Everything that turns in a 400 W servo motor sits on this shaft. Positions are from the mounting face, z = 0, positive into the motor.

- Load: 14 h6, out to z = −30; key 5 × 5 × 16 in an open seat 3 deep. The load's hub must stop clear of screw heads reaching z = −2.6.
- Front bearing: bore 15, inner ring 21.4 across, z −1.2 to 9.8.
- Rotor core and end rings: bore 17, z 17.5 to 52.5, pressed on from the rear.
- Brake hub: bore 14, z 66 to 74.5; key 4 × 4 × 8, seat 2.5 deep.
- Rear bearing: bore 12, z 94.5 to 102.5.
- Encoder hub: bore 8, z 107 to 116.3; M3 set screw at z = 110, opposite the output key.
- Hub and rear bearing must be held axially.
- 245 N radial at the tip, 68 N thrust, 3.82 N·m, 4500 rpm.
- 12,000 yearly.

The diameters fall from a 19 mm shoulder toward both ends, so every piece slides on from its own end, and the blank is plain C45 bar. It is turned, milled, then ground between centres, because all the seats must run true together.

The shoulder, z 9.8 to 17.5, backs the front bearing's inner ring on one side and the rotor on the other. A 15 mm collar runs out to z = −3 and stops the load's hub 0.4 mm clear of the screw heads.

Bending peaks in the 14.6 mm grinding relief under the front bearing's rear edge. There 8.0 N·m gives 26 MPa, low for C45 even with a notch factor of three.

Both key seats lie on one side and the encoder's flat opposite. The flat is 0.5 mm deep, so the set screw's burr cannot jam the hub. Two 1.1 mm grooves take circlips for brake hub and rear bearing.

CAD program (OpenSCAD, mm):

```openscad
// Shaft.

$fn = 96;
eps = 0.01;

POINT = 140;  // carbide drills
LEAD_IN = 0.5;
EDGE = 0.3;
FRONT_BEARING = [15, 35, 11, 21.4, 0.6];  // 6202-2RZ C3: bore, outside, width, inner ring, edge
FRONT_BEARING_Z = -1.2;
FRONT_BEARING_END = FRONT_BEARING_Z + FRONT_BEARING[2];
STACK_Z = 20;
LAMINATIONS = 60;
LAMINATION_T = 0.5;
STACK_L = LAMINATIONS * LAMINATION_T;
CORE_BORE = 17;
CORE_PRESS = 0.03;
BALANCE_T = 2.5;
HUB_L = 8.5;
HUB_BORE = 14;
HUB_KEY = 4;  // DIN 6885 A
HUB_KEY_L = 8;
HUB_KEY_SEAT = 2.5;
REAR_BEARING = [12, 28, 8, 17.1, 0.3];  // 6001-2RZ C3
REAR_BEARING_Z = 94.5;
REAR_BEARING_END = REAR_BEARING_Z + REAR_BEARING[2];
SHAFT_D = 14;
SHAFT_OUT = 30;
COLLAR_Z = -3;
CENTRE_D = 3;
CENTRE_DRILL = 2;
CENTRE_L = 4;
KEY = 5;
KEY_L = 16;
KEY_SEAT = 3;
KEY_SET_BACK = 0.5;
SHOULDER_D = 19;
NECK_D = 16.4;
HUB_Z = 66;
STUB_D = 8;
STUB_Z = 116;
FLAT_L = 8.5;
FLAT_DEPTH = 0.5;
SEAT_PRESS = 0.01;
KEY_PRESS = 0.02;
SLIP = 0.02;
RELIEF_W = 1.3;
RELIEF_DEPTH = 0.2;
CLIP_GROOVE_W = 1.1;
CLIPS = [[HUB_Z + HUB_L, 13.4], [REAR_BEARING_END, 11.5]];  // place, groove
SHAFT_STEPS = [  // diameter, from, to
    [SHAFT_D - 0.005, -SHAFT_OUT, COLLAR_Z],
    [FRONT_BEARING[0] + SEAT_PRESS, COLLAR_Z, FRONT_BEARING_END],
    [SHOULDER_D, FRONT_BEARING_END, STACK_Z - BALANCE_T],
    [CORE_BORE + CORE_PRESS, STACK_Z - BALANCE_T, STACK_Z + STACK_L + BALANCE_T + 1],
    [NECK_D, STACK_Z + STACK_L + BALANCE_T + 1, HUB_Z],
    [HUB_BORE - SLIP, HUB_Z, REAR_BEARING_Z],
    [REAR_BEARING[0] + SEAT_PRESS, REAR_BEARING_Z, REAR_BEARING_END + 2.5],
    [STUB_D - SLIP, REAR_BEARING_END + 2.5, STUB_Z],
];
SHAFT_GROOVES = [  // from, width, diameter: wheel reliefs and circlip grooves
    [FRONT_BEARING_END - RELIEF_W, RELIEF_W, FRONT_BEARING[0] - 2 * RELIEF_DEPTH],
    [REAR_BEARING_Z, RELIEF_W, REAR_BEARING[0] - 2 * RELIEF_DEPTH],
    for (clip = CLIPS) [clip[0], CLIP_GROOVE_W, clip[1]],
];

function reversed(points) = [for (i = [len(points) - 1 : -1 : 0]) points[i]];

// Corners between two steps, with a lead-in on the larger one.
function shoulder(before, after, z) =
    let (
        small = min(before, after) / 2,
        large = max(before, after) / 2,
        way = after > before ? 1 : -1,
        edge = z == COLLAR_Z ? EDGE / 3 : EDGE,  // the collar stops the load's hub
        points = large - small > 2 * edge
            ? [[small, z], [large - edge, z], [large, z + way * edge]]
            : [[small, z], [large, z + way * LEAD_IN]]
    )
    way > 0 ? points : reversed(points);

// The shaft's outline from the output end to the encoder end, with a lead-in on each step.
function shaft_contour(steps) =
    let (first = steps[0][0] / 2, last = steps[len(steps) - 1][0] / 2)
    [
        [first - LEAD_IN, -SHAFT_OUT],
        [first, LEAD_IN - SHAFT_OUT],
        for (i = [1 : len(steps) - 1])
            each shoulder(steps[i - 1][0], steps[i][0], steps[i][1]),
        [last, STUB_Z - LEAD_IN],
        [last - LEAD_IN, STUB_Z],
    ];

KEY_SEAT_END = KEY_SET_BACK + KEY_L - SHAFT_OUT;

cone = (CENTRE_D - CENTRE_DRILL) / 2 / tan(30);
centre = [
    [CENTRE_D / 2, 0],
    [CENTRE_DRILL / 2, cone],
    [CENTRE_DRILL / 2, CENTRE_L],
    [0, CENTRE_L + CENTRE_DRILL / 2 / tan(POINT / 2)],
];

// Half section of the turned shaft.
module section() {
    difference() {
        polygon([
            for (p = reversed(centre)) [p[0], p[1] - SHAFT_OUT],
            each shaft_contour(SHAFT_STEPS),
            for (p = centre) [p[0], STUB_Z - p[1]],
        ]);
        for (groove = SHAFT_GROOVES)
            translate([groove[2] / 2, groove[0]])
                square([SHOULDER_D, groove[1]]);
    }
}

// Round-ended keyway along the shaft, centred on z, with its floor at x = floor_x.
module keyway(floor_x, z, length, width, height) {
    translate([floor_x, 0, z])
        rotate([90, 0, 90])
            linear_extrude(height)
                hull()
                    for (way = [-1, 1])
                        translate([0, way * (length - width) / 2])
                            circle(d = width);
}

difference() {
    rotate_extrude() section();
    keyway(SHAFT_D / 2 - KEY_SEAT, KEY_SEAT_END - KEY_L, 2 * KEY_L, KEY - KEY_PRESS, KEY);
    keyway(HUB_BORE / 2 - HUB_KEY_SEAT, HUB_Z + HUB_L / 2, HUB_KEY_L, HUB_KEY - KEY_PRESS, HUB_KEY);
    translate([FLAT_DEPTH - STUB_D / 2 - STUB_D, -STUB_D / 2, STUB_Z - FLAT_L])
        cube([STUB_D, STUB_D, FLAT_L + eps]);
}
```
